The fuselage of a small drone is made of two 1.5 mm ASA halves that meet along the top of its tail boom. Design the part that lines up and joins this seam from inside, between a wall and a block that stand 365 mm apart. Over that length the boom's back falls by 2.8 mm. Its crown drops 0.3 mm at 10 mm beside the seam at the front end, and 0.8 mm at the rear. An antenna socket with a 6.35 mm stud passes through the seam 189 mm behind the wall. Full rudder twists the boom with up to 24 N m, and at the block the boom's section encloses about 2500 mm². The aircraft stands in the sun, and 400 are built a year.

Two edges of 1.5 mm sheet give almost no glue face, so the seam needs a lap. I make a strip 20 mm wide, which gives each half 10 mm, and let it run the whole way with 0.15 mm for glue at each end.

The crown changes along the boom, so a flat strip would touch only in places. This one is formed from ASA sheet to the inner face of the shell, and then also brings both halves to the same height. ASA grows in the sun as much as the halves do. The shell carries the boom's bending on both sides of the seam, but what crosses the seam goes through the strip. At the block the twist puts 24 000 / (2 × 2500) = 4.8 N on each millimetre of seam. In a strip 1 mm thick that is 4.8 N/mm² of shear, and 0.5 N/mm² in the glue. ASA bears about 25 N/mm², and roughly half of that in a hot shell, so 1 mm is enough. A 6.5 mm hole lets the antenna's stud through.

The model, in CadQuery:

```python
"""Rear back strip. x runs aft from the wing's leading edge, and the wall's rear face is at x = 549; y runs to the right, z up."""

import math
import cadquery as cq

HULL = [(-446, 27, 163, 190, 217, 2.0, 2.0), (-436, 38, 150, 186, 223, 2.0, 2.0), (-418, 51, 133, 180, 229, 2.0, 2.0),
        (-392, 63, 114, 174, 232, 2.0, 2.0), (-342, 79, 85, 172, 233, 2.2, 2.1), (-276, 87, 53, 168, 233, 2.4, 2.3),
        (-200, 90, 30, 165, 233, 2.5, 2.6), (-100, 91, 15, 162, 233, 2.5, 2.9), (0, 92, 7, 160, 233, 2.5, 3.0),
        (120, 93, 3, 160, 226, 2.5, 3.0), (240, 91, 3, 162, 209, 2.6, 3.0), (320, 86, 9, 165, 199, 2.8, 3.0),
        (400, 79, 22, 167, 195, 2.8, 2.9), (480, 69, 44, 169, 194, 2.8, 2.7), (560, 57, 70, 171, 194, 2.8, 2.5),
        (650, 47, 93, 172, 193, 2.7, 2.4), (750, 38, 111, 173, 193, 2.6, 2.3), (850, 31, 126, 174, 192, 2.5, 2.3),
        (950, 28, 141, 174, 191, 2.4, 2.2), (1025, 26, 152, 174, 191, 2.3, 2.2), (1054, 20, 159, 174, 188, 2.1, 2.1),
        (1070, 8, 168, 174, 180, 2.0, 2.0)]
HULL_WALL = 1.5
SEAM_DRAFT = math.tan(math.radians(1.5))  # the halves leave their tools
BOND = 0.15


def smooth(rows, x):
    """The row at x, on curves through the rows that never overshoot them."""
    k = min(max(sum(r[0] <= x for r in rows) - 1, 0), len(rows) - 2)
    rate = lambda i, j: (rows[i + 1][j] - rows[i][j]) / (rows[i + 1][0] - rows[i][0])

    def slope(i, j):
        p, q = rate(max(i - 1, 0), j), rate(min(i, len(rows) - 2), j)
        return 2 * p * q / (p + q) if p * q > 0 else 0

    return [hermite(x, rows[k][0], rows[k][j], slope(k, j), rows[k + 1][0], rows[k + 1][j], slope(k + 1, j)) for j in range(1, len(rows[0]))]


def hermite(x, x0, a, p, x1, b, q):
    h, t = x1 - x0, (x - x0) / (x1 - x0)
    return (1 + 2 * t) * (1 - t) ** 2 * a + t * (1 - t) ** 2 * h * p + t * t * (3 - 2 * t) * b + t * t * (t - 1) * h * q


def steps(a, b, n):
    return [a + (b - a) * k / n for k in range(n + 1)]


def curve(points):
    return cq.Edge.makeSpline(points, parameters=list(range(len(points))))


def closed(*runs):
    """A wire of splines through each run of points, joined by straight lines."""
    edges = []
    for run, after in zip(runs, runs[1:] + runs[:1]):
        edges += [curve(run), cq.Edge.makeLine(run[-1], after[0])]
    return cq.Wire.assembleEdges(edges)


def hull_skin(x, angle):
    half, keel, mid, back, above, below = smooth(HULL, x)
    c, s = math.cos(math.radians(angle)), math.sin(math.radians(angle))
    n, high = (above, back - mid) if s > 0 else (below, mid - keel)
    r = (abs(c) ** n + abs(s) ** n) ** (-1 / n)
    return cq.Vector(x, half * r * c, mid + (high - SEAM_DRAFT * half * r * abs(c)) * r * s)


def hull_normal(x, angle):
    along, round_ = hull_skin(x + 0.5, angle) - hull_skin(x - 0.5, angle), hull_skin(x, angle + 0.05) - hull_skin(x, angle - 0.05)
    return round_.cross(along).normalized()


def hull_point(x, angle, inset=0.0):
    """A point of the station at x, that deep under the skin. Angle 0 is the right side, 90 the back."""
    n = hull_normal(x, angle)
    return hull_skin(x, angle) - cq.Vector(0, n.y, n.z) * (inset / (n.y ** 2 + n.z ** 2))


def hull_patch(x0, x1, middle, spread, outer, inner, pitch=20):
    """A part of the fuselage's wall between two insets."""
    angles = steps(middle - spread, middle + spread, max(16, round(spread / 3)))
    rings = [closed([hull_point(x, a, outer) for a in angles], [hull_point(x, a, inner) for a in angles[::-1]])
             for x in steps(x0, x1, max(round((x1 - x0) / pitch), 4))]
    return cq.Solid.makeLoft(rings)


INSIDE = HULL_WALL + BOND
PLY_MID = 4
REAR_WALL_X = 545
TAIL_BLOCK_X = (914, 970)
STRIP_HALF, STRIP_WALL = 10, 1  # a strip inside each seam lines the halves up and laps them
NAVIGATION_X = 738

start, end = REAR_WALL_X + PLY_MID + BOND, TAIL_BLOCK_X[0] - BOND

outline = cq.Workplane("XY", origin=((start + end) / 2, 0, -10)).rect(end - start, 2 * STRIP_HALF).extrude(260)
strip = cq.Workplane(obj=hull_patch(start - 5, end + 5, 90, 30, INSIDE, INSIDE + STRIP_WALL)).intersect(outline)

light_hole = (
    cq.Workplane("XY", origin=(NAVIGATION_X, 0, hull_skin(NAVIGATION_X, 90).z))
    .circle(6.5 / 2)
    .extrude(12 / 2, both=True)
)

result = strip.cut(light_hole)
```
